Each axle of a rover runs in two ball bearings. This part holds the inner one in a welded aluminium sheet wall. Take the wall's face on the centre-bay side as zero, positive toward the wheel.

- The wall is 4 mm thick, with a 70.3 mm hole.
- Bearing: 52 mm outside, 15 mm wide, from −9 to +6 mm, fitted from the centre bay.
- The axle's other bearing, 118 mm away, is the one held endwise. This one must be free to slide.
- Load in a fully loaded turn: 3.2 kN radial, none endwise.
- Both bearing seats must be in line once the hull is welded.
- A sprocket turns from +13 mm outward.
- Chain grease around it; dry inside the hull.
- 200 a year.

Welding pulls a sheet wall out of true, so a finished bore put in beforehand would not stay in line. I turn this boss with stock in its bore, weld it in, and then bore it in the same set-up as the seat at the axle's other end.

It is 6061-T6, which welds to the wall. The body is 70 mm across and leaves 9 mm of metal round the 52 mm bore, enough for weld heat and for the cut afterwards. A collar 80 mm across and 6 mm thick stops against the bay side of the wall and sets the depth before welding.

The bore is plain from end to end, with no shoulder or groove, and its last cut is to H7, 52.00 to 52.03 mm, so the bearing can slide. It runs 3 mm past the bearing each way, from −12 to +9 mm, and stays 4 mm clear of the sprocket. A 1 mm chamfer on the centre-bay side leads the bearing in.

CAD program (OpenSCAD, mm):

```openscad
// Inner housing. Welded into the inner wall, and then bored in line with the seat at the axle's other end. Its bearing floats.

$fn = 96;

BAY_X = 170;
BEARING = [25, 52, 15];  // 6205-2RS
INNER_BEARING_X = 161;
INNER_HOUSING_OUTSIDE = 70;
INNER_HOUSING_COLLAR = 80;
INNER_HOUSING_COLLAR_T = 6;
INNER_HOUSING_LEAD = 3;
LEAD_IN = 0.5;
BORE_CHAMFER = 1;

// z = 0 lies on the inner wall.
module inner_housing_section() {
    outside = INNER_HOUSING_OUTSIDE / 2;
    collar = INNER_HOUSING_COLLAR / 2;
    bore = BEARING[1] / 2;
    low = INNER_BEARING_X - BAY_X - INNER_HOUSING_LEAD;
    high = INNER_BEARING_X - BAY_X + BEARING[2] + INNER_HOUSING_LEAD;

    polygon([
        [outside - LEAD_IN, low],
        [outside, low + LEAD_IN],
        [outside, -INNER_HOUSING_COLLAR_T],
        [collar, -INNER_HOUSING_COLLAR_T],
        [collar, 0],
        [outside, 0],
        [outside, high - LEAD_IN],
        [outside - LEAD_IN, high],
        [bore, high],
        [bore, low + BORE_CHAMFER],
        [bore + BORE_CHAMFER, low]
    ]);
}

module housing() {
    rotate_extrude() inner_housing_section();
}

housing();
```
